The outer segment of a prosthetic finger needs a soft gripping surface over its nylon core. It should hold a wet glass at 7 N, take 60 N on the pad and not peel off in daily use.

From the joint's axis, x to the tip and z to the back of the finger: the core is 11.6 mm wide, lies between z −5 and 5.5 and ends in a dome at x 43.5. It has a groove all round from x 12 to 13.5, 0.6 mm deep, and two 2.5 mm holes right across at x 25.5 and 38, z 0. Its rear face slopes from x 10.3 on the pad side to 4.6 on the back. A pocket 7 mm wide and 4.6 mm high, centred on z 0, runs in from that face to x 22.1 and flares at its mouth; the stem of the joint's lever is bonded into it once the skin is on. The next segment has a round end of 7 mm radius about the axis, and the joint bends from 5 to 106 degrees toward the pad.

Stay within x 48 and 16.5 mm of width. We use 400 a year. The core stands 80 °C.

Wet grip and daily washing point to silicone. I press it directly over the primed core and cure it at 80 °C. A pin in the mould fills the core's pocket and keeps the silicone out. A separate sleeve pulled on afterwards could roll off at its open end.

The wall is 1.5 mm, growing to 1.7 at the section's rounded corners, which makes the finished tip 14.6 mm wide and 45 mm long from the axis. The sections are rounded rectangles, so the pad is nearly flat and meets an object over an area, and the end is domed.

Primer alone may start to lift at the edge. The silicone therefore fills the core's groove as a ring 1.5 mm wide, and runs through the two cross holes as 2.5 mm plugs that tie one flank to the other. On the pad side the ring lies 0.8 mm inside the open end, but on the back 8.4 mm, and there primer alone holds the lip. Before the tips are made, the core needs a third hole right across, 1.5 mm wide at x 8, z 4. It passes between the pocket and the back with 0.7 mm of nylon above and below, and the silicone that fills it closes a loop over the back, which cannot lift out as it could from a plain groove. The last 3.7 mm of the lip still hang on the primer, so pull at that edge on the first tips.

The open end carries on the core's slope: it starts at about x 11 on the pad side and 3.6 on the back. That keeps the pad side clear as the joint folds, and leaves 0.2 mm to the next segment's round end.

The part in FreeCAD (millimetres):

```python
"""Tip skin."""

import math
import FreeCAD as App
import Part
from FreeCAD import Vector

OUTER = {"long": (51, 14.6), "medium": (45, 14.6), "short": (38, 14.2)}  # middle joint to tip, width
ROOT_R = 9.5
MIDDLE_R = 7
SKIN_WALL = 1.5
SKIN_BACK, SKIN_PAD = 3.5, 10.5  # set the slope of the open end, which starts at x 3.6 on the back and 11.2 on the pad
STEM_TO = 22  # the lever's stem in the nylon core
KEY_HOLE_D, KEY_W, KEY_DEPTH = 2.5, 1.5, 0.6  # cross holes and grooves that lock a skin to its core


def running(steps):
    """Running totals of the steps, from 0."""
    totals = [0]
    for step in steps:
        totals.append(totals[-1] + step)
    return totals


def span(places, at):
    """The index of the interval that holds a place."""
    return min(max(sum(p <= at for p in places) - 1, 0), len(places) - 2)


def half_outline(y0, y1, mid, high, power, count):
    """Points at even steps along half a superellipse, from y1 over the crown to y0."""
    turns = [k * math.pi / 400 for k in range(401)]
    fine = [Vector(0, (y0 + y1) / 2 + (y1 - y0) / 2 * math.copysign(abs(math.cos(t)) ** (2 / power), math.cos(t)),
                   mid + (high * math.sin(t) ** (2 / power) if 0 < k < 400 else 0)) for k, t in enumerate(turns)]
    run = running((b - a).Length for a, b in zip(fine, fine[1:]))
    spots = [(span(run, run[-1] * k / count), run[-1] * k / count) for k in range(1, count)]
    return [fine[0], *(fine[i] + (fine[i + 1] - fine[i]) * ((s - run[i]) / (run[i + 1] - run[i])) for i, s in spots), fine[-1]]


def half_edge(points, way):
    """A spline through half a section, upright at both ends; way is 1 for the upper half."""
    last = len(points) - 1
    slopes = [Vector(0, 0, way * (points[1] - points[0]).Length),
              *((b - a) * 0.5 for a, b in zip(points, points[2:])),
              Vector(0, 0, -way * (points[-1] - points[-2]).Length)]
    for _ in range(40):  # settle the inner slopes until the curvature is continuous
        for k in range(1, last):
            slopes[k] = ((points[k + 1] - points[k - 1]) * 3 - slopes[k - 1] - slopes[k + 1]) * 0.25
    poles = [points[0], points[0] + slopes[0] * (1 / 3),
             *(points[k] * 2 - points[k - 1] - (slopes[k] * 2 + slopes[k - 1]) * (1 / 3) for k in range(1, last)),
             points[-1] - slopes[-1] * (1 / 3), points[-1]]
    curve = Part.BSplineCurve()
    curve.buildFromPolesMultsKnots(poles, [4] + [1] * (last - 1) + [4], [float(k) for k in range(last + 1)], False, 3)
    return curve.toShape()


def eased(rows, places, at):
    """The row at a place, on curves that pass through the given rows and never overshoot them."""
    steps = [b - a for a, b in zip(places, places[1:])]
    rates = [[(v - u) / h for u, v in zip(a, b)] for a, b, h in zip(rows, rows[1:], steps)]
    slopes = [rates[0], *([2 * p * q / (p + q) if p * q > 0 else 0 for p, q in zip(a, b)] for a, b in zip(rates, rates[1:])), rates[-1]]
    k = span(places, at)
    t, h = (at - places[k]) / steps[k], steps[k]
    return [(1 + 2 * t) * (1 - t) ** 2 * a + t * (1 - t) ** 2 * h * p + t * t * (3 - 2 * t) * b + t * t * (t - 1) * h * q
            for a, b, p, q in zip(rows[k], rows[k + 1], slopes[k], slopes[k + 1])]


def domed(row, depth):
    """Rows that close an end with a dome, from its pole inward."""
    x, y0, y1, z0, z1, n = row
    y, z = (y0 + y1) / 2, (z0 + z1) / 2
    return [(x + depth * (1 - math.sqrt(1 - f * f)), y + (y0 - y) * f, y + (y1 - y) * f, z + (z0 - z) * f, z + (z1 - z) * f, n)
            for f in (0.06, 0.12, 0.2, 0.3, 0.4, 0.5, 0.6, 0.7, 0.8, 0.87, 0.93, 0.97, 0.99, 1)]


def body(rows, wall=0.0, start=0, end=0, past=1.0, count=24):
    """A smooth solid along X through rows. start, end: depth of a dome there. With wall: the room inside, which runs past an open end."""
    if wall:
        near = [(rows[max(k - 1, 0)], rows[min(k + 1, len(rows) - 1)]) for k in range(len(rows))]
        rows = [(r[0], *(r[i] + wall * math.hypot(1, (b[i] - a[i]) / (b[0] - a[0])) * (1 if i % 2 else -1) for i in range(1, 5)), r[5]) for r, (a, b) in zip(rows, near)]
    for way, depth in ((1, start), (-1, end)):
        first, *rest = rows[::way]
        first = (first[0] + way * (wall if depth else -past * bool(wall)), *first[1:])
        rows = ((domed(first, way * (depth - wall)) if depth else [first]) + rest)[::way]
    run = running(math.hypot(b[0] - a[0], max(abs(v - u) for u, v in zip(a[1:5], b[1:5]))) for a, b in zip(rows, rows[1:]))
    sections = []
    for k in range(count):
        x, y0, y1, z0, z1, n = eased(rows, run, run[-1] * k / (count - 1))
        sections.append(Part.Wire([half_edge([p + Vector(x, 0, 0) for p in half_outline(y0, y1, (z0 + z1) / 2, way * (z1 - z0) / 2, n, 12)], way) for way in (1, -1)]))
    return Part.makeLoft(sections, True, False, False, 8)


def pin(d, x, z):
    """A pin right through along Y, at a place (x, z)."""
    return Part.makeCylinder(d / 2, 40, Vector(x, -20, z), Vector(0, 1, 0))


def tip_body(size, wall=0.0):
    """The outer segment's outside or, with wall, what lies under its skin."""
    length, half = OUTER[size][0], OUTER[size][1] / 2
    rows = [(2, -half, half, -6.5, 7, 3.2), (length / 2, -half, half, -6.5, 6.8, 3.2), (length, 0.2 - half, half - 0.2, -6, 5.5, 3.2)]
    return body(rows, wall, end=5, count=30)


def cut_root(shape):
    """Cuts room for the inner segment."""
    corners = [(-5, -8), (SKIN_PAD + 1.5, -8), (SKIN_BACK - 0.5, 8), (-5, 8), (-5, -8)]
    profile = Part.Face(Part.makePolygon([Vector(x, -ROOT_R, z) for x, z in corners]))
    slope = profile.extrude(Vector(0, 2 * ROOT_R, 0))
    joint = Part.makeCylinder(MIDDLE_R + 0.2, 2 * ROOT_R, Vector(0, -ROOT_R, 0), Vector(0, 1, 0))
    return shape.cut(slope).cut(joint)


def make_tip_core(size="medium"):
    """The core's outside, with its key groove and cross holes."""
    core = tip_body(size, SKIN_WALL)
    groove = Part.makeBox(KEY_W, 2 * ROOT_R, 2 * ROOT_R, Vector(SKIN_PAD + KEY_W, -ROOT_R, -ROOT_R))
    core = core.cut(groove.cut(tip_body(size, SKIN_WALL + KEY_DEPTH)))
    for x in (STEM_TO + 3.5, OUTER[size][0] - 7):
        core = core.cut(pin(KEY_HOLE_D, x, 0))
    return core


size = "medium"

skin = tip_body(size).cut(make_tip_core(size))

result = cut_root(skin)
Part.show(result)
```
